- Turns the main switch of a pressure washer through 90 degrees, with wet or gloved fingers, and shows whether it is on.
- Sits in a round recess, 47 mm across at its floor and opening outward. Heights below are from that floor.
- Panel nut: 14 mm across flats, 2 mm high. The switch's M10 bush ends at 6 mm.
- Shaft: 6 mm, with a flat 1.5 mm off its axis from 6.5 mm up to its end at 15.4 mm.
- Lives outdoors in sun and spray.
- 50,000 a year.

Sun and water point to ASA, which weathers better than ABS. It is injection moulded as a hollow shell with 2 mm walls, so the thick grip doesn't sink. The exception is beside the flat of the bore, where the plastic is about 4 mm thick out to the side of the bar: a shallow sink mark can show there, and a fine texture on the bar makes it hard to see.

The disc is 45 mm across and leaves about 1 mm all round in the recess. It rides 1 mm above the floor. A bar 12 mm wide and 38 mm long rises to 17 mm above the knob's underside and gives wet fingers something to turn. A shallow dimple near one end of the bar is the pointer.

Inside, a 9.2 mm stem carries the D-shaped bore, 6.08 mm for the 6 mm shaft. The stem starts 6 mm above the underside, which is 1 mm beyond the end of the threaded bush, so the knob can't bottom on it. The bore is 8.5 mm deep and takes nearly the whole flat of the shaft.

The stem ends 15.5 mm above the underside, 0.5 mm into the roof of the bar; there it lies inside the bar by more than 0.2 mm a side. At 16 mm the bar's rounded edges have already come in, and the stem's rim would stand 0.1 mm out of both sides of the bar.

The part in OpenSCAD (millimetres):

```openscad
// Knob. z = 0 is its underside, 1 mm above the floor of the recess.

$fn = 96;

knob_d = 45;
eps = 0.01;

// A round of diameter d at start that narrows toward end by its draft, or widens if that is negative.
module peg(d, start, end, draft = 0) {
    height = abs(end - start);
    translate([0, 0, start])
        rotate([end > start ? 0 : 180, 0, 0])
            cylinder(h = height, d1 = d, d2 = d - 2 * height * tan(draft));
}

// A drafted round of radius r at z = 0 with a filleted top rim; it reaches below z = 0 by below.
module rounded_peg(r, height, draft, fillet, below = 0) {
    steps = 24;
    x = r - height * tan(draft) - fillet / tan(45 + draft / 2);
    rotate_extrude()
        polygon(concat(
            [[0, -below], [r + below * tan(draft), -below]],
            [for (i = [0:steps])
                let (a = draft + (90 - draft) * i / steps)
                [x + fillet * cos(a), height - fillet + fillet * sin(a)]],
            [[0, height]]
        ));
}

module grip(width, length, radius, height, draft, fillet, below = 0) {
    hull()
        for (x = [-1, 1], y = [-1, 1])
            translate([x * (width / 2 - radius), y * (length / 2 - radius), 0])
                rounded_peg(radius, height, draft, fillet, below);
}

module knob_body(inset, below = 0) {
    rounded_peg(knob_d / 2 - inset, 9 - inset, 2, 3 - inset, below, $fn = 192);
    grip(12 - 2 * inset, 38 - 2 * inset, 5.5 - inset, 17 - inset, 3, 3 - inset, below);
}

module d_shaft(d, flat, start, end, draft) {
    difference() {
        peg(d, start, end, draft);
        translate([flat, 0, start])
            rotate([0, -draft, 0])
                translate([0, -d, -1])
                    cube([d, 2 * d, end - start + 2]);
    }
}

module pointer() {
    translate([0, 11, 16.2])
        cylinder(h = 0.9, r1 = 0, r2 = 2);
}

difference() {
    union() {
        difference() {
            knob_body(0);
            knob_body(2, below = eps);
        }
        peg(9.2, 15.5, 6, 1); // any higher, its rim nears the bar's rounded edges
    }
    d_shaft(6.08, 1.54, 6 - eps, 14.5, 0.5); // 6 mm D shaft
    pointer();
}
```
